Design the body of a CAT50 collet chuck, 3,000 a year. Positions are ahead of the gauge line.

- Spindle: 7:24 taper, 69.85 mm at 0, 101.6 mm long; flange 98.4 mm, from 3.2 to 19.05; 60 degree groove at 11.1, 107.2 mm over 7 mm pins; two slots 25.7 mm wide, floors 35.5 and 37.7 mm from the axis.
- Knob: 1-8 UNC, full thread 44 mm deep, pilot 26.2 × 6 mm, pull 20 kN.
- Collet: 8 degrees a side, 25 mm across at 88.5, rear end at 66.2; sinks 3.6 mm.
- Nut: M32 × 1.5, 42 mm outside, rear face at 79.5; advances 4.4 mm towards the flange, pulls 20 kN.
- Stop screw: M18 × 1.5 × 20 mm, entering from the rear; front face set between 20 and 50.

Coolant flows through at 70 bar. Cutting adds 1.5 kN sideways at 100. Balance G2.5 at 15,000 rpm; socket run-out 0.005 mm.

Bar for this body would weigh 11.7 kg against 3.0 kg finished, so at 3,000 a year I forge it in 20MnCr5. It is then turned, milled, case hardened with the threads stopped off, and ground. Grinding the socket with the body running on its taper aims at the 0.005 mm.

The nose is 42 mm, flush with the nut. Its shoulder at 74.5 leaves 5 mm behind the nut for 4.4 mm of travel. A 29.7 mm undercut lies below the thread's root, so the nut can run to the shoulder. Behind the cone, an 18.2 mm throat gives the grinding wheel its run-out.

The 22.25 mm tap drill for the knob goes on to 90 mm deep and lets the stop screw through. The M18 thread runs from there to the socket, longer than the setting range needs.

The unequal slots are 257 g mm out of balance. A 12 × 8.7 mm hole in the shallower floor cancels that.

The part in CadQuery (millimetres):

```python
"""Body."""

from math import radians, tan
import cadquery as cq

GAUGE_D, TAPER_L, TAPER = 69.85, 101.6, 7 / 24
TAIL_Z, TAIL_D, TAIL_ROUND = -TAPER_L, GAUGE_D - TAPER * TAPER_L, 1.5
BAND_D, BAND_Z, ROOT_ROUND = 69, 0.8, 0.5
FLANGE_D, FLANGE_BACK, FLANGE_FRONT, FLANGE_CHAMFER = 98.4, 3.2, 19.05, 0.8
VEE_Z, VEE_D, VEE_ROOT, VEE_ANGLE = 11.1, 91.25, 2.9, 30
VEE_MOUTH = VEE_ROOT + (FLANGE_D - VEE_D) * tan(radians(VEE_ANGLE))
DRIVE_W, DRIVE_ROUND, DRIVE_CHAMFER = 25.7, 1, 0.6
DRIVE_FLOORS = {1: 35.5, -1: 37.7}  # from the axis, on the +X and the -X side
BALANCE_D, BALANCE_DEPTH = 12, 8.7  # hole in the shallower slot, which evens out the deeper one
KNOB_THREAD, KNOB_PITCH, KNOB_DEPTH = 25.4, 3.175, 45  # depth of the full thread
TAPPED_DEPTH = KNOB_DEPTH + 3 * KNOB_PITCH  # with the tap's lead
PILOT_D, PILOT_DEPTH, PILOT_CHAMFER = 26.3, 7, 1  # takes a pilot of 26.2
PASSAGE_D, PASSAGE_DEPTH, DRILL_POINT = 22.25, 90, 140  # tap drill and coolant passage
NOSE_D, NOSE_ROUND, NOSE_CHAMFER, SHOULDER_Z = 42, 2, 0.7, 74.5
THREAD_D = 32
THREAD_L = 14
THREAD_CHAMFER = 1
NECK_D, NECK_W, NECK_ROUND = 29.7, 2.5, 0.8  # undercut below the thread's root
MOUTH_Z, MOUTH_D, MOUTH_CHAMFER, SOCKET_ANGLE = SHOULDER_Z + THREAD_L, 25, 0.3, 8
SOCKET_SLOPE = tan(radians(SOCKET_ANGLE))
THROAT_D, SOCKET_DEPTH = 18.2, 31  # run-out for the grinding wheel
THROAT_Z = MOUTH_Z - (MOUTH_D - THROAT_D) / 2 / SOCKET_SLOPE
STOP_D = 18
SHANK_TAPER = [(TAIL_D / 2, TAIL_Z), (GAUGE_D / 2, 0)]
VEE = [(FLANGE_D / 2, VEE_Z - VEE_MOUTH / 2), (VEE_D / 2, VEE_Z - VEE_ROOT / 2),
       (VEE_D / 2, VEE_Z + VEE_ROOT / 2), (FLANGE_D / 2, VEE_Z + VEE_MOUTH / 2)]
SOCKET = [(THROAT_D / 2, THROAT_Z), (MOUTH_D / 2, MOUTH_Z)]
NECK = [(NECK_D / 2, SHOULDER_Z), (NECK_D / 2, SHOULDER_Z + NECK_W - (THREAD_D - NECK_D) / 2),
        (THREAD_D / 2, SHOULDER_Z + NECK_W)]


def corner(point):
    """Selects the sketch's vertex at this (r, z)."""
    return cq.selectors.NearestToPointSelector((*point, 0))


rim = [(FLANGE_D / 2, FLANGE_BACK), (FLANGE_D / 2, FLANGE_FRONT)]
outline = [(0, TAIL_Z), *SHANK_TAPER, (BAND_D / 2, BAND_Z), (BAND_D / 2, FLANGE_BACK), rim[0], *VEE, rim[1],
           (NOSE_D / 2, FLANGE_FRONT), (NOSE_D / 2, SHOULDER_Z), *NECK,
           (THREAD_D / 2, MOUTH_Z), *SOCKET[::-1],
           (THROAT_D / 2, MOUTH_Z - SOCKET_DEPTH), (0, MOUTH_Z - SOCKET_DEPTH)]
half = (
    cq.Sketch()
    .face(cq.Wire.makePolygon([cq.Vector(r, z) for r, z in outline], close=True))
    .vertices(corner(SHANK_TAPER[0])).fillet(TAIL_ROUND).reset()
    .vertices(corner((BAND_D / 2, FLANGE_BACK))).fillet(ROOT_ROUND).reset()
    .vertices(corner(NECK[0]) + corner(NECK[1])).fillet(NECK_ROUND).reset()
    .vertices(corner((NOSE_D / 2, FLANGE_FRONT))).fillet(NOSE_ROUND).reset()
    .vertices(corner(rim[0]) + corner(rim[1])).chamfer(FLANGE_CHAMFER).reset()
    .vertices(corner((NOSE_D / 2, SHOULDER_Z))).chamfer(NOSE_CHAMFER).reset()
    .vertices(corner((THREAD_D / 2, MOUTH_Z))).chamfer(THREAD_CHAMFER).reset()
    .vertices(corner(SOCKET[1])).chamfer(MOUTH_CHAMFER).reset()
)
body = cq.Workplane("XZ").placeSketch(half).revolve(360, (0, 0, 0), (0, 1, 0))

# Pilot, knob thread, passage and the stop screw's thread
point = (PASSAGE_D - STOP_D) / 2 / tan(radians(DRILL_POINT / 2))
bore = (
    cq.Workplane("XZ", origin=(0, 0, TAIL_Z))
    .polyline([(0, 0), (PILOT_D / 2 + PILOT_CHAMFER, 0), (PILOT_D / 2, PILOT_CHAMFER), (PILOT_D / 2, PILOT_DEPTH),
               (KNOB_THREAD / 2, PILOT_DEPTH + (PILOT_D - KNOB_THREAD) / 2), (KNOB_THREAD / 2, TAPPED_DEPTH),
               (PASSAGE_D / 2, TAPPED_DEPTH), (PASSAGE_D / 2, PASSAGE_DEPTH), (STOP_D / 2, PASSAGE_DEPTH + point),
               (STOP_D / 2, MOUTH_Z - TAIL_Z), (0, MOUTH_Z - TAIL_Z)])
    .close()
    .revolve(360, (0, 0, 0), (0, 1, 0))
)
body = body.cut(bore)

# Drive slots for the spindle's 25.4 keys, chamfered all round
for side, floor in DRIVE_FLOORS.items():
    cutter = (
        cq.Workplane("XY", origin=(side * (floor + DRIVE_W / 2), 0, 0))
        .rect(DRIVE_W, DRIVE_W)
        .extrude(SHOULDER_Z)
        .edges("|Z")
        .fillet(DRIVE_ROUND)
    )
    slot = cq.selectors.BoxSelector((side * (floor - 0.1), -DRIVE_W / 2 - 0.1, 0),
                                    (side * (floor + DRIVE_W), DRIVE_W / 2 + 0.1, SHOULDER_Z))
    # The upright edges of the rounded corners stay as they are
    body = (
        body.cut(cutter)
        .edges(slot)
        .filter(lambda e: abs(e.Center().x) > floor + 2 * DRIVE_ROUND
                or not FLANGE_BACK + 0.1 < e.Center().z < FLANGE_FRONT - 0.1)
        .chamfer(DRIVE_CHAMFER)
    )

balance = (
    cq.Workplane("YZ", origin=(-DRIVE_FLOORS[-1], 0, VEE_Z))
    .circle(BALANCE_D / 2)
    .extrude(BALANCE_DEPTH)
)
result = body.cut(balance)
```
